- Closes the rear opening of a robot's base and holds its plugs.
- Datum: centre of the panel. The base has a flat face with a 104 by 116 mm window and four M5 threads on a 120 mm square.
- Two heavy-duty connectors, centred 36 mm above and 14 mm below the datum. Each needs a 66 by 35 mm opening and four M4 screws on 83 by 32 mm; its flange is 93 by 43 mm. The upper one carries 220 V; the base is earthed.
- An M10 air fitting sits 47 mm below the datum, with a 90 g vacuum ejector hanging on its stud inside.
- People push and pull the plugs by hand.
- Dry classroom; 100 wanted each year.

Everything here lies in one plane, so a flat laser-cut steel plate does the job and needs no tooling.

The thickness comes from the threads. The connectors' M4 screws go straight into the plate, and 6 mm gives them one and a half diameters, so there are no loose nuts inside the base. It also keeps the plate stiff when someone pulls a tight plug.

The outline is 136 mm square with 8 mm corner radii, which covers the window on all sides and leaves 8 mm beyond the M5 screw centres. A 15 mm web stays between the two connector openings. The air hole is 10.5 mm for the M10 stud. The plate is tumbled to dull its edges, then coated. The eight M4 threads are masked, or their screws would not go in. So is a 10 mm circle round each M5 hole on the front: there the screw heads must touch bare steel, to earth the plate through the base in case a 220 V wire comes loose.

The model, in build123d:

```python
"""Connector panel."""

import math
from collections import namedtuple
from build123d import *

PITCH = {3: 0.5, 4: 0.7, 5: 0.8, 6: 1, 8: 1.25, 10: 1.5, 12: 1.75, 16: 2, 20: 2.5, 32: 1.5}
CLEAR = {3: 3.4, 4: 4.5, 5: 5.5, 6: 6.6, 8: 9, 10: 11, 12: 13.5, 16: 18}
LEAD_IN = 0.5
PLUG_THREAD = 18
Z = Vector(0, 0, 1)
Cut = namedtuple("Cut", "name kind plane spots size top bottom free lead_in", defaults=(0, LEAD_IN))


def corners(dx, dy, centre=(0, 0)):
    return [(centre[0] + i * dx / 2, centre[1] + j * dy / 2) for i, j in ((1, 1), (-1, 1), (-1, -1), (1, -1))]


def outline(points):
    """A closed wire through (x, y) corners; a third number rounds that corner."""
    spots, ends = [Vector(p[0], p[1]) for p in points], []
    for k, p in enumerate(points):
        a, b = (spots[k - 1] - spots[k]).normalized(), (spots[(k + 1) % len(spots)] - spots[k]).normalized()
        r, half = p[2] if len(p) > 2 else 0, math.radians(a.get_angle(b)) / 2
        back = r / math.tan(half) if r else 0
        ends.append((spots[k] + a * back, spots[k] + (a + b).normalized() * (r / math.sin(half) - r) if r else None, spots[k] + b * back))
    edges = []
    for (start, middle, end), following in zip(ends, ends[1:] + ends[:1]):
        if middle is not None:
            edges.append(Edge.make_three_point_arc(start, middle, end))
        if (following[0] - end).length > 1e-6:
            edges.append(Edge.make_line(end, following[0]))
    return Wire(edges)


def oblong(length, width, radius=0, centre=(0, 0)):
    return [(x, y, radius) for x, y in corners(length, width, centre)]


def prism(points, z0, z1, plane=Plane.XY):
    return Solid.extrude(plane.offset(z0) * Face(outline(points)), plane.z_dir * (z1 - z0))


def revolved(points, plane=Plane.XY):
    """The solid of a (radius, height) profile about the plane's normal."""
    return plane * Solid.revolve(Plane.XZ * Face(outline(points)), 360, Axis.Z)


def tap_drill(d):
    return round(d - PITCH[d] + 0.001, 1)


def swept(cut):
    """What one machined feature takes away."""
    top, bottom = cut.top, cut.bottom
    if isinstance(cut.size, tuple):
        return [prism(oblong(*cut.size, spot), bottom, top, cut.plane) for spot in cut.spots]
    r = cut.size / 2
    side = [(0, bottom), (r, bottom), (r, top), (0, top)]
    if cut.kind == "seat":
        side = [(0, bottom), (r, bottom), (r, top - cut.lead_in), (r + cut.lead_in, top), (0, top)]
    elif cut.kind == "socket":
        side = [(0, bottom - 0.6 * r), (r, bottom), (r, top - cut.lead_in), (r + cut.lead_in, top), (0, top)]
    elif cut.kind == "groove":
        side = [(r, bottom), (r + 40, bottom), (r + 40, top), (r, top)]
    elif cut.kind == "tap":
        core, floor = tap_drill(cut.size) / 2, bottom - 2 * PITCH[cut.size]
        side = [(0, floor - 0.6 * core), (core, floor), (core, bottom), (r, bottom), (r, top), (0, top)]
    elif cut.kind == "tap port":
        core, end = tap_drill(cut.size) / 2, top - PLUG_THREAD
        side = [(0, bottom - 0.6 * core), (core, bottom), (core, end), (r, end), (r, top), (0, top)]
    return [revolved(side, cut.plane.shift_origin(cut.plane.from_local_coords(spot))) for spot in cut.spots]


def machine(cuts):
    """Cuts the listed features out of the piece that is being built."""
    for cut in cuts:
        add(swept(cut), clean=False, mode=Mode.SUBTRACT)


def holes(name, spots, d, thickness, kind="drill"):
    """Holes through a plate that lies on z = 0."""
    return Cut(name, kind, Plane.XY, spots, d, thickness, 0)


PANEL_HOLES = corners(120, 120)
PANEL_T = 6
INLET_AT, SIGNAL_AT, AIR_AT = (0, 36), (0, -14), (0, -47)
INLET_HOLES = corners(83, 32)  # Han 10 B bulkhead housing
CONNECTOR_SCREWS = [(x + u, y + v) for x, y in (INLET_AT, SIGNAL_AT) for u, v in INLET_HOLES]
PANEL_CUTS = [holes("screws", PANEL_HOLES, CLEAR[5], PANEL_T), holes("connectors", [INLET_AT, SIGNAL_AT], (66, 35, 3), PANEL_T, "pocket"),
              holes("connector screws", CONNECTOR_SCREWS, 4, PANEL_T, "tap through"), holes("air inlet", [AIR_AT], 10.5, PANEL_T)]
points = oblong(136, 136, 8)
thickness = PANEL_T
cuts = PANEL_CUTS

with BuildPart() as part:
    with BuildSketch():
        add(Face(outline(points)))
    extrude(amount=thickness, dir=Z)
    if cuts:
        machine(cuts)

result = part.part
```
